In a robot's forearm a servo turns a small bevel pinion, and the teeth push the pinion's 6 mm shaft sideways. Something must hold an F696 flanged bearing (6 × 15 × 5 mm) right behind the pinion, whose back face is 25 mm from the wrist axis. Screw heads on the drive end 42.5 mm from that axis. Two side plates, 6 mm thick, 26 high and 30 apart inside, run past the shaft, which lies midway between them. Each has countersunk M3 holes 8 mm above and below the shaft's height and a reamed 3.02 mm hole level with it, all 29 mm from the wrist axis. The plates' wrist bearings must end up in line. The bearing sees 260 N in normal work and 760 at stall. One goes in each robot, 20 a year.

This small block does two jobs: it carries the bearing, and it lines up the two plates. Both depend on where the holes lie, so it is milled from 6061 aluminium.

It is 30 mm long to fill the gap between the plates, 25 high to stay within their 26, and 6 thick. The bore is 14.99 mm, a light press for the bearing, whose flange rests on the face toward the pinion.

Each end has a 2.98 mm reamed hole on the shaft's centre line for a 3 mm dowel. The dowel is tight here and slides in the plate's 3.02. With both dowels on one axis, the plates can't shift against each other there. They can still turn about the dowels, and the screws are too near to stop that: 0.1 mm of play at 8 mm becomes 0.36 at the wrist bearings, 29 mm away. So the wrist shaft must sit in both bearings before the second plate's screws are tightened, and must still turn freely afterwards. The holes are only 5 mm deep, which leaves about 1.6 mm to the bearing's bore. M3 threads 8 mm to either side take the plates' screws. The bore curves away there, so they can be 7 mm deep.

CAD program (FreeCAD, mm):

```python
"""Pinion steady. Holds an F696 bearing close behind the wrist's pinion, so that the teeth's force stays off the servo. Two dowels on one axis line up the forearm's plates.

The origin is on the shaft's centre line, in the face away from the pinion, 32 mm from the wrist axis. z runs toward the pinion, x is the height, and y runs from plate to plate."""

import math
import FreeCAD as App
import Part
from FreeCAD import Vector

Y = Vector(0, 1, 0)
SIDES = (1, -1)  # both ways along an axis
interference = 0.01
ear_y = 21
ear_t = 6
steady_t = 6
steady_screw_z = 8
steady_dowel_in = 4.5
stop_pin_seat = 2.98
PITCH = {2: 0.4, 2.5: 0.45, 3: 0.5, 4: 0.7, 5: 0.8, 6: 1, 8: 1.25}
BEARINGS = {"6001": (12, 28, 8), "6805": (25, 37, 7), "6803": (17, 26, 5), "F6800": (10, 19, 5), "F688": (8, 16, 5), "F696": (6, 15, 5)}


def drilled(point, way, r, depth):
    """A blind hole with the drill's point."""
    hole = Part.makeCylinder(r, depth, point, way)
    tip = Part.makeCone(r, 0, r * math.tan(math.radians(31)), point + way * depth, way)
    return hole.fuse(tip)


def tap(points, way, m, depth):
    """Blind tapped holes: the thread, the core hole under it and the drill's point."""
    core, floor = (m - PITCH[m]) / 2, depth + 2 * PITCH[m]
    return [drilled(p, way, core, floor).fuse(Part.makeCylinder(m / 2, depth, p, way)) for p in points]


def ream(points, way, d, depth):
    """Blind holes for dowels, with the drill's point."""
    return [drilled(p, way, d / 2, depth) for p in points]


seats = {kind: round(d - interference, 2) for kind, (_, d, _) in BEARINGS.items()}

half = ear_y - ear_t
height = 2 * steady_screw_z + 9
steady = Part.makeBox(height, 2 * half, steady_t, Vector(-height / 2, -half, 0))
steady = steady.makeFillet(1, [e for e in steady.Edges if e.BoundBox.ZLength > steady_t / 2])
steady = steady.cut(Part.makeCylinder(seats["F696"] / 2, steady_t + 2, Vector(0, 0, -1)))
for s in SIDES:
    holes = tap([Vector(u * steady_screw_z, s * half, steady_t / 2) for u in SIDES], Y * -s, 3, 7)
    holes += ream([Vector(0, s * half, steady_t / 2)], Y * -s, stop_pin_seat, steady_dowel_in + 0.5)
    for hole in holes:
        steady = steady.cut(hole)

result = steady
Part.show(result)
```
